On a classroom crane the front slot of two upright aluminium legs stays open to dust and fingers, and this part closes it; 40 are needed a year. The slot is 8.2 mm wide between lips 2.2 mm thick, opens behind them to 16.5 mm and is 9 mm deep, while the leg is 420 mm high and a corner bracket covers the top 28 mm of that face. It carries no load, but must go in by hand without tools, and stay there.

A cover that is pushed in along its whole length needs one constant, springy section, so it is extruded in PVC and cut to 392 mm: the 420 mm leg less the 28 mm under the bracket.

The section is a shallow channel with walls of 0.8 mm. Its rim is 9.2 mm wide and lies on the lips, 0.5 mm on each side, so the strip cannot sink into the slot. It stands only 0.5 mm proud of the leg.

Two legs reach down past the 2.2 mm lips and end 4.6 mm deep, well short of the slot's floor. Just behind the lips each has a barb of 0.3 mm. Below it the leg tapers to 0.2 mm inside the slot's edge, which leads the strip in. The thin legs bend inward as the barbs pass, then spring out, and the barbs' square shoulders hold the strip behind the lips.

The part in build123d (millimetres):

```python
"""Leg strip."""

from collections import namedtuple
from build123d import *

Series = namedtuple("Series", "cell slot lip cavity depth web bore corner screw")
S30 = Series(30, 8.2, 2.2, 16.5, 9, 2.4, 6.8, 2, 8)  # T-slot profile, slot 8
STRIP_WALL = 0.8
STRIP_BARB = 0.3
STRIP_RIM = 0.5
BRACKET_LEG = 28
LEG_H = 420


def mirrored(half):
    """A closed outline from its right half."""
    return [*half, *[(-u, v) for u, v in reversed(half) if u]]


def outline(points):
    turn = sum(a[0] * b[1] - a[1] * b[0] for a, b in zip(points, [*points[1:], points[0]]))
    with BuildSketch() as face:
        Polygon(*(points if turn > 0 else points[::-1]), align=None)
    return face.sketch


def barbed_leg(s):
    edge, tip = s.slot / 2, -s.lip - 2.4
    return [(edge, 0), (edge, -s.lip), (edge + STRIP_BARB, -s.lip), (edge - 0.2, tip), (edge - STRIP_WALL, tip), (edge - STRIP_WALL, -STRIP_WALL)]


def strip_section(s):
    """A cover strip that snaps in behind the lips of a slot, until its rim lies on them."""
    rim = s.slot / 2 + STRIP_RIM
    return outline(mirrored([(rim, STRIP_RIM), (rim, 0), *barbed_leg(s)[:-1], (s.slot / 2 - STRIP_WALL, STRIP_RIM - STRIP_WALL)]))


with BuildPart() as strip:
    extrude(strip_section(S30), LEG_H - BRACKET_LEG)

result = strip.part
```
